Outer plate of the lockable left hip joint of a lifting exoskeleton. A tongue swings between it and a fork. Datum: the pivot axis, on the plate's inner face.

- Pivot: shoulder screw, 8 mm shoulder, 13 mm head; the head must seat 4 mm outward of the datum face.
- Stop dowel, 6 mm, 25 mm above; the plate slides onto it.
- Lock housing, M14 × 1, 25 mm below. Its pin pushes fore and aft with 600 N, 880 N at worst.
- Index pin, 5 × 24 mm, pressed in 13 mm from the lock's axis, up and forward at 45 degrees, its outer end 24 mm from the datum face.
- Fork: two M4 screws, 19 mm behind and 36 above, 6 mm forward and 39 above.
- The tongue's disc has 32 mm radius and slots that must stay covered. A guard on its tail sweeps past below, from 37.1 mm radius outward; no finger may be caught.
- 40 a year.

Lock, pivot and dowel must agree in position, or the lock engages at the wrong angle. I mill the plate from 7075 aluminium with all the seats cut in one set-up.

It is 6 mm thick. A 14 mm counterbore, 2 mm deep, puts the screw head's seat at the required 4 mm. The dowel's hole is 6.05 mm to slide, the index pin's 4.97 mm to grip. Pivot screw and dowel, 25 mm apart, keep the plate from turning under the lock's 22 N m, and the M4 holes can have clearance.

Below, the outline is an arc of 36 mm radius about the pivot. It covers the disc and its slots, leaves 4 mm of metal outside the lock's thread, and keeps a constant 1.1 mm to the passing guard, so no gap closes on a finger. Above, it widens into a crown with rounded corners for the two fork screws.

The model, in FreeCAD:

```python
"""Hip cheek left: x forward, y down, z outward, origin on the pivot axis at the inner face. The functions draw it with y up, and the last line mirrors it."""

import FreeCAD as App
import Part
from FreeCAD import Vector
from math import acos, atan2, cos, degrees, radians, sin

CHEEK_T = 6
CHEEK_R = 36
LOCK_R = 25
STOP_D = 6
CROWN_REAR, CROWN_TOP, CORNER_R = -CHEEK_R, 45, 6.5
CROWN_EDGE = [(CROWN_REAR, 20), (CROWN_REAR, 38), (-29, CROWN_TOP), (12, CROWN_TOP), (20, 37)]
CROWN_SCREWS = [(-19, 36), (6, 39)]
PIVOT_D = 8
PIVOT_SINK = 2
PIVOT_BORE = PIVOT_D + 0.02
PIVOT_HEAD_ROOM = 14
STOP_SLIP = STOP_D + 0.05
CROWN_HOLE = 4.3
LOCK_THREAD = 14
LOCK_TURN = 45
INDEX_R = 13
INDEX_SEAT = 4.97
LEAD_IN = 0.3  # the chamfer at the mouths of the pivot, dowel and index pin bores
UP, DOWN = Vector(0, 0, 1), Vector(0, 0, -1)


def polar(radius, angle):
    return radius * cos(radians(angle)), radius * sin(radians(angle))


STOP_AT, LOCK_AT = (0, LOCK_R), (0, -LOCK_R)


def cheek_outline():
    """Round below, so that it covers the tongue's slots, and no gap closes as the thigh guard passes."""
    corner = Vector(*CROWN_EDGE[-1], 0)
    front = polar(CHEEK_R, degrees(atan2(corner.y, corner.x) - acos(CHEEK_R / corner.Length)))
    points = [Vector(x, y, 0) for x, y in [(CROWN_REAR, 0), *CROWN_EDGE[1:], front]]
    crown = Part.makePolygon(points)
    below = Part.Arc(points[-1], Vector(0, -CHEEK_R, 0), points[0]).toShape()
    return Part.Face(Part.Wire(crown.Edges + [below]))


def index_at(hand):
    """hand is 1 for the right hip and -1 for the left. The index pin sets the knob that turns on the lock housing; both hips have the same knob, so the pin stands behind the lock's axis on the right and ahead of it on the left."""
    x, y = polar(INDEX_R, 90 + hand * LOCK_TURN)
    return x, y - LOCK_R


def lead_in_bore(d, mouth, direction):
    """A bore from its mouth along direction, with the lead-in chamfer at the mouth."""
    bore = Part.makeCylinder(d / 2, CHEEK_T, mouth, direction)
    return bore.fuse(Part.makeCone(d / 2 + LEAD_IN, d / 2, LEAD_IN, mouth, direction))


def hip_cheek(hand):
    cheek = cheek_outline().extrude(Vector(0, 0, CHEEK_T))
    # the upright edges at the crown's corners
    corners = [
        e for e in cheek.Edges
        if abs(e.CenterOfMass.z - CHEEK_T / 2) < 0.01
        and any(abs(e.CenterOfMass.x - x) < 0.01 and abs(e.CenterOfMass.y - y) < 0.01 for x, y in CROWN_EDGE[1:])
    ]
    cheek = cheek.makeFillet(CORNER_R, corners)

    holes = [
        Part.makeCylinder(PIVOT_HEAD_ROOM / 2, PIVOT_SINK, Vector(0, 0, CHEEK_T - PIVOT_SINK)),
        lead_in_bore(INDEX_SEAT, Vector(*index_at(hand), CHEEK_T), DOWN),
        lead_in_bore(PIVOT_BORE, Vector(0, 0, CHEEK_T - PIVOT_SINK), DOWN),
        lead_in_bore(STOP_SLIP, Vector(*STOP_AT, 0), UP),
    ]
    for places, d in ((CROWN_SCREWS, CROWN_HOLE), ([LOCK_AT], LOCK_THREAD)):
        for x, y in places:
            holes.append(Part.makeCylinder(d / 2, CHEEK_T, Vector(x, y, 0)))
    for hole in holes:
        cheek = cheek.cut(hole)
    return cheek.removeSplitter()


part = hip_cheek(-1)

result = part.mirror(Vector(0, 0, 0), Vector(0, 1, 0))
Part.show(result)
```
